At each end of a pool-cleaning robot, one removable plate carries the outer ends of the running gear. Heights are from the floor, lengths from the middle.

- Two fixed axles at ±153, height 45. Each ends in a 10 mm spigot, 1.8 mm long, behind a shoulder.
- Two track-guide pins with M6 threads at ±32, height 23.5.
- Two belt-idler pins with M6 threads at ±74, height 38. Each must move 7 mm up and down and then lock.
- M5 threads in the frame at ±72, height 77.
- A motor-pulley screw at 0, height 62, should stay reachable.
- A frame shelf begins at height 92. Stay 10 mm off the floor.
- Loads: 220 N on an axle end; 130 N on an idler pin, 25 mm inboard.
- Chlorinated water. 4,000 a year.

Everything here lies in one plane, so a flat plate does the job, laser-cut from 2 mm 316 sheet and passivated against chlorine. Two millimetres is just more than the 1.8 mm spigot, so a screw in the axle's end clamps the plate against the shoulder and not the spigot. The bearing stress there is 220 / (10 × 1.8) = 12 MPa.

The outline runs 28 mm round both axles and rises to height 88, under the shelf. The idler pins get upright slots, 6.4 mm wide with 14 mm between end centres, which give the 7 mm each way. An idler's 130 N at 25 mm makes 3.2 N m, which the clamped pin passes into the sheet beside its slot.

A 20 mm hole gives a key access to the pulley screw. Two 36 mm holes between idlers and axles take out metal that carries little.

The part in FreeCAD (millimetres):

```python
"""Axle plate. It carries the ends of both axles, the spools and the idlers. With it off, belts, track and rollers come out under the shell."""

import math
import FreeCAD as App
import Part
from FreeCAD import Vector

SHEET = 2
AXLE_Y = 153
AXLE_Z = 45
TRACK_SEAT_D = 75
SPOOL_Y = 32
SPOOL_D = 32
SHELF_Z = 92
END_R = 28
SHELF_W = 100
PLATE_SCREW_Y = 72
PLATE_SCREW_Z = 77
PITCH = 5
MOTOR_TEETH = 20
ROLLER_TEETH = 34
BELT_TEETH = 90
BELT_BACK = 0.58
MOTOR_R, ROLLER_R = (teeth * PITCH / (2 * math.pi) for teeth in (MOTOR_TEETH, ROLLER_TEETH))
MOTOR_Z = 62
IDLER_Y = 74
IDLER_D = 30
IDLER_SLOT = 14


def polar(r, degrees):
    return r * math.cos(math.radians(degrees)), r * math.sin(math.radians(degrees))


def mirrored(points):
    return [*points, *[(-u, v) for u, v in points[::-1]]]


AXLE_ENDS = [(-AXLE_Y, AXLE_Z), (AXLE_Y, AXLE_Z)]
AXLE_END_D = 10


def belt_path(idler_z):
    """The pitch line, clockwise from the top of the motor pulley: a run, a wrap, a run and so on.
    Each is (length, heading at its start, centre, radius, whether it is a wrap); the idler's radius is negative."""
    wheels = [(Vector(0, 0, 0), MOTOR_R), (Vector(AXLE_Y, AXLE_Z - MOTOR_Z, 0), ROLLER_R), (Vector(IDLER_Y, idler_z - MOTOR_Z, 0), -IDLER_D / 2 - BELT_BACK)]
    legs = list(zip(wheels, wheels[1:] + wheels[:1]))
    headings = [math.atan2((q - p).y, (q - p).x) - math.asin((a - b) / (q - p).Length) for (p, a), (q, b) in legs]
    path = []
    for ((p, a), (q, b)), heading, onward in zip(legs, headings, headings[1:] + headings[:1]):
        path.append((math.sqrt((q - p).Length ** 2 - (a - b) ** 2), heading, p, a, False))
        path.append((abs(b) * (math.copysign(1, b) * (heading - onward) % math.tau), heading, q, b, True))
    return path


def tight_idler(low=25, high=50):
    """The idler's height at which the belt is taut."""
    for _ in range(30):
        z = (low + high) / 2
        low, high = (z, high) if sum(leg[0] for leg in belt_path(z)) < BELT_TEETH * PITCH else (low, z)
    return z


IDLER_Z = tight_idler()
END_TANGENT = polar(END_R, 72)
AXLE_PLATE_EDGE = [(AXLE_Y + END_TANGENT[0], AXLE_Z + END_TANGENT[1]), (SHELF_W, SHELF_Z - 2 * SHEET)]
PLATE_SCREWS = [(s * PLATE_SCREW_Y, PLATE_SCREW_Z) for s in (-1, 1)]
SPOOLS = [(s * SPOOL_Y, AXLE_Z - TRACK_SEAT_D / 2 + SPOOL_D / 2) for s in (-1, 1)]
AXLE_PLATE_HOLES = [*[(*p, AXLE_END_D + 0.3) for p in AXLE_ENDS], *[(*p, 6.4) for p in SPOOLS], *[(*p, 5.8) for p in PLATE_SCREWS], (0, MOTOR_Z, 20), (-110, 48, 36), (110, 48, 36)]
IDLERS = [(s * IDLER_Y, IDLER_Z) for s in (-1, 1)]


def plate_outline(edge, r):
    """Round about both axles, with edge for its upper right half."""
    top = [Vector(u, v, 0) for u, v in mirrored(edge)]
    left, right = Vector(-AXLE_Y, AXLE_Z - r, 0), Vector(AXLE_Y, AXLE_Z - r, 0)
    edges = Part.makePolygon(top).Edges
    edges.append(Part.Arc(top[-1], Vector(-AXLE_Y - r, AXLE_Z, 0), left).toShape())
    edges.append(Part.LineSegment(left, right).toShape())
    edges.append(Part.Arc(right, Vector(AXLE_Y + r, AXLE_Z, 0), top[0]).toShape())
    return Part.Face(Part.Wire(edges))


def upright_slot(y, height, length, d):
    """A slot d wide, with length between the centres of its ends."""
    r = d / 2
    low, high = height - length / 2, height + length / 2
    a, b = Vector(y + r, low, 0), Vector(y + r, high, 0)
    c, e = Vector(y - r, high, 0), Vector(y - r, low, 0)
    return Part.Face(Part.Wire([
        Part.LineSegment(a, b).toShape(),
        Part.Arc(b, Vector(y, high + r, 0), c).toShape(),
        Part.LineSegment(c, e).toShape(),
        Part.Arc(e, Vector(y, low - r, 0), a).toShape(),
    ]))


plate = plate_outline(AXLE_PLATE_EDGE, END_R).extrude(Vector(0, 0, SHEET))
for y, height, d in AXLE_PLATE_HOLES:
    plate = plate.cut(Part.makeCylinder(d / 2, SHEET, Vector(y, height, 0)))
for y, height in IDLERS:
    plate = plate.cut(upright_slot(y, round(height), IDLER_SLOT, 6.4).extrude(Vector(0, 0, SHEET)))

result = plate
Part.show(result)
```
